Technicians reach a vehicle's main fuses through an opening in its upright tail panel, 260 mm wide and 110 high with 20 mm corners, and this part closes it. Four M6 threads sit flush in the panel on a 280 x 130 mm pattern about the opening's middle. The fuse housings behind are sealed in themselves, so only splashes and curious hands must be kept off, for years outdoors.

Because the fuses are sealed already, a plain screwed plate will do, without hinge or gasket. It takes a tool to open, which keeps hands out.

The plate is 300 x 150 mm and so laps the panel by 20 mm all round, enough to turn splashes away. The four screws stand in the corners of that lap, 10 mm from the plate's edges. Their holes are 6.6 mm for M6, so the plate drops on without fiddling.

I use 1.21 mm 5052, laser cut with 10 mm corners. Held at four corners against a flat panel, it needs no folded rim. Its edges are brushed, because it is a part that people take in their hands, and it is then powder coated.

The part in CadQuery (millimetres):

```python
"""Fuse door."""

import cadquery as cq

SKIN = 1.21
CLEAR = {3: 3.4, 4: 4.5, 5: 5.5, 6: 6.6, 8: 9, 10: 11, 12: 13.5}  # clearance holes
EDGE_BREAK = 0.25  # cut edges that hands meet are brushed, on pieces too large for the tumbler
FUSE_DOOR = (260, 110)
FUSE_DOOR_LAP = 20


def corners(length, width):
    return [(x * length / 2, y * width / 2) for x in (-1, 1) for y in (-1, 1)]


def cut_edges(panel):
    """Both edges of each cut in a sheet. Round holes, which fasteners and fittings fill, are left out."""
    return panel.faces("|Z").edges().filter(lambda edge: len(edge.Vertices()) > 1)


FUSE_DOOR_SCREWS = corners(*(size + FUSE_DOOR_LAP for size in FUSE_DOOR))


def fuse_door_blank():
    """The lids of the main fuse and of the fuse box face it."""
    return (
        cq.Workplane("XY")
        .rect(*(size + 2 * FUSE_DOOR_LAP for size in FUSE_DOOR))
        .extrude(SKIN)
        .edges("|Z")
        .fillet(10)
        .faces(">Z")
        .workplane(origin=(0, 0, SKIN))
        .pushPoints(FUSE_DOOR_SCREWS)
        .hole(CLEAR[6])
    )


blank = fuse_door_blank()

result = cut_edges(blank).chamfer(EDGE_BREAK)
```
